Design the upright member on the hinged side of a glazed steel cabinet door.

Heights are from the door's mid-height:
- The door is 661 mm high. Its top and bottom rails are 25 × 12 mm flat tube, cut at 45 degrees where they meet this member.
- Two hinge halves, each 29.5 mm long, are welded to the front face, reaching upward from ±230 mm.
- A sheet-metal frame that holds the glass seats on the rear face. Its screw holes are at 0, ±155 and ±310 mm, 4.5 mm in from the door's outer edge. The screws are ST2.9 tapping screws with a 1.1 mm pitch, and the glass must be removable.

At the end of its swing the front face meets a post along its whole height, with 1,710 N in all. Each hinge holds back 815 N, and each door rail 40 N.

Use is indoors, and 1,200 are needed a year.

The rails fix the outside at 25 × 12 mm and call for 45 degree mitres, which close the corners without open tube ends. The long side is 661 mm and the short side 611 mm.

The wall is my choice. At 1.2 mm it is thicker than the screws' 1.1 mm pitch, so each screw has a full turn of thread in the steel. It also has to take the stop load. With 1,710 N spread evenly, the moment at mid-height is about 59 Nm; over 284 mm³ at the middle screw hole that is 208 MPa, against 235 MPa for S235.

Five 2.3 mm pilot holes go through the rear wall only, so the front stays plain. They are drilled after the door is welded, in a jig, so welding distortion does not shift them. The tube is sawn, and the finished door is powder coated with the hinges' running surfaces masked.

CAD program (CadQuery, mm):

```python
"""Hinge stile."""

from math import radians, tan
import cadquery as cq

HEIGHT = 838
TUBE, FLAT_W, FLAT_H = 20, 25, 12
STILE_TUBE = (FLAT_W, FLAT_H, 1.2, 2)  # more than one pitch of the tapping screws
DECK_T = 1
TOP_EDGE = 19
MITRE = 45
CLEARANCE = 107
FRAME_TOP = HEIGHT - TOP_EDGE
FLOOR_Z = CLEARANCE + TUBE
UPRIGHT_L = FRAME_TOP - TUBE - FLOOR_Z
GAP = 5
DOOR_H = UPRIGHT_L - DECK_T - 2 * GAP
STILE_L = DOOR_H - FLAT_W
SCREWS, SCREW_PITCH, SCREW_EDGE = 5, 155, 4.5  # along each stile
SCREW_ZS = [(n - (SCREWS - 1) / 2) * SCREW_PITCH for n in range(SCREWS)]
SCREW_PILOT = 2.3


def sawn_tube(section, length, start=0, end=0):
    """A tube along z about its middle; start and end are the mitres across its width."""
    w, h, wall, r = section
    blank_l = length + 4 * w
    bore = (
        cq.Workplane("XY")
        .box(w - 2 * wall, h - 2 * wall, blank_l)
        .edges("|Z")
        .fillet(r - wall)
    )
    tube = cq.Workplane("XY").box(w, h, blank_l).edges("|Z").fillet(r).cut(bore)
    rise_start, rise_end = w * tan(radians(start)), w * tan(radians(end))
    between_cuts = (
        cq.Workplane("XZ")
        .polyline([
            (-w, -length / 2 - rise_start),
            (w, -length / 2 + rise_start),
            (w, length / 2 + rise_end),
            (-w, length / 2 - rise_end),
        ])
        .close()
        .extrude(h, both=True)
    )
    return tube.intersect(between_cuts)


# pilot holes in the rear wall
pilots = (
    cq.Workplane("XZ")
    .pushPoints([(FLAT_W / 2 - SCREW_EDGE, z) for z in SCREW_ZS])
    .circle(SCREW_PILOT / 2)
    .extrude(-FLAT_H)
)

result = sawn_tube(STILE_TUBE, STILE_L, -MITRE, MITRE).cut(pilots)
```
